Rubber curtains close both ends of the mower's deck against thrown stones. At each end, two 3 mm sheets hang one on the other from a steel rail, and your part presses them to it along their top edge.

Datum: the line of the fixing threads, at mid-width. The rail has eight M6 threads 132.5 mm apart, spread evenly about the middle. The rubber's top edge is 9.5 mm above the line. Lashing eyes begin 19 mm above it. The side walls stand 990 mm apart, and no gap should be left at the ends where rubber could pull out.

Stubble and branches drag at the curtains in both directions of travel. Count on a clamping force of 5 N per mm of length. Owners replace the rubber themselves. 400 a year.

The rubber must be gripped between the screws as well as under them, so stiffness decides. A flat strip 19 × 3 mm has 43 mm⁴. At 5 N/mm over 132.5 mm it would bow about 0.4 mm, enough to lose its grip on soft rubber. A rectangular tube 12.7 mm deep and 19.05 mm high, with a 1.5 mm wall, has some 2,000 mm⁴ and bows 0.01 mm.

Its height also brings the upper edge level with the rubber's, well clear of the lashing eyes.

The tube is sawn to 990 mm and drilled through both walls with eight 6.6 mm holes. That length is nominally the whole distance between the walls, so the saw's tolerance must lie on the short side. The strip is zinc-plated, as it is scraped in use and comes off whenever the rubber is changed.

CAD program (CadQuery, mm):

```python
"""Clamp strip."""

import cadquery as cq

CLEAR = {3: 3.2, 4: 4.5, 5: 5.5, 6: 6.6, 8: 9, 10: 11, 12: 13}  # ISO 273
WALL_X = 495
STRIP_H = 19.05
STRIP_T = 12.7
STRIP_WALL = 1.5
STRIP_SCREWS = [132.5 * (k - 3.5) for k in range(8)]


def rounded_bar(w, h, r):
    return cq.Workplane("XY").box(2 * WALL_X, w, h).edges("|X").fillet(r)


def make_clamp_strip():
    bore = rounded_bar(STRIP_T - 2 * STRIP_WALL, STRIP_H - 2 * STRIP_WALL, 0.5)
    return (
        rounded_bar(STRIP_T, STRIP_H, STRIP_WALL + 0.5)
        .cut(bore)
        .copyWorkplane(cq.Workplane("XZ", origin=(0, -STRIP_T / 2, 0)))
        .pushPoints([(x, 0) for x in STRIP_SCREWS])
        .hole(CLEAR[6], STRIP_T)
    )


result = make_clamp_strip()
```
